Inside a robot's forearm, the servo that rolls the wrist hangs from this part, and the part hangs from the elbow. 40 a year, the same for left and right.

Origin: centre of the servo's flat rear face; z points to the elbow, y to the rear.

- Servo: 53 mm in diameter, with four M3 threads on a 42 mm circle at 45° to the axes. Its leads leave through the middle and need a 15 mm hole with a bush.
- Elbow: two side plates with inner faces 38.2 mm apart. Each has 4.5 mm holes at z = 4 and y = -30, -21 and 21.
- Cover: the forearm's sleeve is held by two M3 screws from behind, at x ±6, z = 4, and bears on the part at y = 41.
- Load: about 10 N m of bending from the loaded hand, and 7 N m of servo torque.

Three neighbours screw on from three directions: the servo from below, the elbow's side plates from left and right, the sleeve from behind. A solid plate with threads in its edges serves them all, so I mill it from 7075 and tap the edges in a jig.

It is 8 mm thick, which leaves 2 mm above and below the M4 threads at z = 4. The width is exactly the 38.2 mm between the side plates, so the part also spaces them.

Each edge has three M4 threads, 10 deep. They pass the servo's screw holes with about 2.4 mm of metal between. Spread over 51 mm, they carry the 10 N m as a couple of about 0.2 kN.

Behind the side plates a tail narrows to 22 mm and ends at y = 41, with two M3 threads for the sleeve. The 15 mm hole in the middle takes the bush for the leads.

CAD program (build123d, mm):

```python
"""Forearm plate. It joins the two sides of the elbow's fork, and the forearm servo hangs under it.

The servo's rear face, z = 0 in the brief, lies at z = -56 here; x and y are the same.
"""

import math
from types import SimpleNamespace as Sizes
from build123d import *

PITCH = {2: 0.4, 2.5: 0.45, 3: 0.5, 4: 0.7, 5: 0.8, 6: 1, 8: 1.25}
CLEAR = {2: 2.4, 2.5: 2.9, 3: 3.4, 4: 4.5, 5: 5.5, 6: 6.6, 8: 9}
UP = Rot(0, 0, 0)
OUT = Rot(0, 90, 0)
IN = Rot(0, -90, 0)
BACK = Rot(-90, 0, 0)
LARGE = Sizes(
    name="Large", d=108, ring_r=55, wall=12, gap=2, pilot=86, mount_circle=97, mount_screw=4, mount_count=8, mount_length=25,
    output=80, output_r=42, spigot=50, output_circle=70, output_screw=6, output_count=8, output_depth=12, dowel=5,
    ratio=80, gear_end=24, register=86, register_end=34, wave=64, wave_from=22, cable_bore=15, tube=18, shaft_bore=20, collar=28.5,
    bearing="6805", journal=25, race=28.8, seat=37, width=7, lip=33, boss=42, front_bearing=40, boss_end=49.5, rear_bearing=61.5, spring_gap=1.5,
    floor=36, stator=90, air_gap=58, stack_from=40.5, stack_to=56.5, winding=4, rotor_bore=45, rib_end=38, housing_end=63, root=95,
    brake=68, brake_circle=56, brake_from=63.5, brake_end=77.5,
    board_at=80, board=86, board_circle=78, board_screw=2.5, room=90, lid_at=86, length=88, tie_screw=4, tie_length=35, tie_depth=10, output_length=16,
    relief_r=37.5, relief_width=12, lead_hole=7, phase_pitch=14, wire_hole=3, rotor_ring=62,
    socket=(16, 20, 8), socket_r=40, socket_axis=4.5, plug=(12, 8, 6), tail_hole=8,
    grams=dict(ring=480, output=290, wave=114, stator=230, rotor=70, brake=170, disc=20))
CABLE_HOLE = LARGE.cable_bore  # for the bush round the servo's leads
ROLL_SERVO = Sizes(d=53, length=38, horn=32, horn_circle=22, back_circle=42, bore=9, pilot=14)
PLATE_IN, PLATE = 36, 10
PLATE_OUT = PLATE_IN + PLATE
LINK_WIDTH = 36
FORE_FOOT = 56
FORE_PLATE = 8
FORE_TAIL = 41
FORK_IN = LINK_WIDTH / 2 + 1.1
FORK_SCREWS = (-30, -21, 21)


def belt(*wheels):
    """A face whose edge runs anticlockwise round wheels (u, v, r): a negative r is a hollow, 0 a sharp corner."""
    runs = []
    for a, b in zip(wheels, wheels[1:] + wheels[:1]):
        span = Vector(b[:2]) - Vector(a[:2])
        out = span.normalized().rotate(Axis.Z, -math.degrees(math.acos((a[2] - b[2]) / span.length)))
        runs.append((Vector(a[:2]) + out * a[2], Vector(b[:2]) + out * b[2]))
    edges = []
    for (came, end), (start, on) in zip(runs[-1:] + runs, runs):
        if (start - end).length > 1e-6:
            edges.append(Edge.make_tangent_arc(end, end - came, start))
        edges.append(Edge.make_line(start, on))
    return Face(Wire(edges))


def contour(*corners):
    """A face through corners (u, v); a third number rounds that corner."""
    if sum(a[0] * b[1] - a[1] * b[0] for a, b in zip(corners, corners[1:] + corners[:1])) < 0:
        corners = corners[::-1]
    wheels = []
    for before, here, after in zip(corners[-1:] + corners, corners, corners[1:] + corners[:1]):
        p, r = Vector(here[:2]), here[2] if len(here) > 2 else 0
        a, b = (Vector(before[:2]) - p).normalized(), (Vector(after[:2]) - p).normalized()
        centre = p + (a + b) * (r / a.cross(b).length) if r else p
        wheels.append((centre.X, centre.Y, math.copysign(r, b.cross(a).Z)))
    return belt(*wheels)


def both_sides(*corners):
    """The corners of a right half, followed by their mirror images."""
    return (*corners, *((-u, *rest) for u, *rest in corners[::-1] if u))


def along_z(face, z0, z1):
    return Solid.extrude(Plane.XY.offset(z0) * face, (0, 0, z1 - z0))


def rod(place, d, z0, z1):
    return Solid.make_cylinder(d / 2, z1 - z0, Plane((0, 0, z0))).moved(place)


def spun(*corners):
    """A solid of revolution about z through corners (r, z); a third number chamfers that corner."""
    points = []
    for before, here, after in zip(corners[-1:] + corners, corners, corners[1:] + corners[:1]):
        p = Vector(here[0], 0, here[1])
        points += [p + (Vector(q[0], 0, q[1]) - p).normalized() * here[2] for q in (before, after)] if len(here) > 2 else [p]
    return Solid.revolve(Face(Wire.make_polygon(points)), 360, Axis.Z)


def cut(*tools):
    add(list(tools), mode=Mode.SUBTRACT)


def around(place, d, angles):
    return [place * Rot(0, 0, angle) * Pos(d / 2, 0) for angle in angles]


def spaced(count):
    """Angles of a bolt circle that leaves the top free for a dowel or a tie screw."""
    return [90 + (k + 0.5) * 360 / count for k in range(count)]


def holes(places, d, depth, above=0):
    """Plain holes, into the work along each place's -z."""
    cut(*(rod(place, d, -depth, above) for place in places))


def tapped(places, d, depth):
    """Blind threads, each with the deeper hole that is drilled for it."""
    core, floor = (d - PITCH[d]) / 2, -depth - 2 * PITCH[d]
    hole = spun((0, 0), (d / 2, 0), (d / 2, -depth), (core, -depth), (core, floor), (0, floor))
    cut(*(hole.moved(place) for place in places))


def fore_screws(y=FORE_TAIL):
    return [Pos(x, y, FORE_PLATE / 2 - FORE_FOOT) * BACK for x in (-6, 6)]


def fork_screws():
    return [(y, FORE_PLATE / 2 - FORE_FOOT) for y in FORK_SCREWS]


def outside(place, points, x=PLATE_OUT):
    """Places on the inner and on the outer face of a limb, pointing away from it."""
    return [[place * Pos(side * x, y, z) * turn for y, z, *_ in points] for side, turn in ((-1, IN), (1, OUT))]


top = Pos(0, 0, FORE_PLATE - FORE_FOOT)
with BuildPart() as plate:
    add(along_z(contour(*both_sides((FORK_IN, FORK_SCREWS[0] - 5), (FORK_IN, FORK_SCREWS[-1] + 6, 4), (11, FORE_TAIL, 2))), -FORE_FOOT, FORE_PLATE - FORE_FOOT))
    holes(around(top, ROLL_SERVO.back_circle, spaced(4)), CLEAR[3], FORE_PLATE)
    holes([top], CABLE_HOLE, FORE_PLATE)
    tapped([place for places in outside(UP, fork_screws(), FORK_IN) for place in places], 4, 10)
    tapped(fore_screws(), 3, 8)

result = plate.part
```
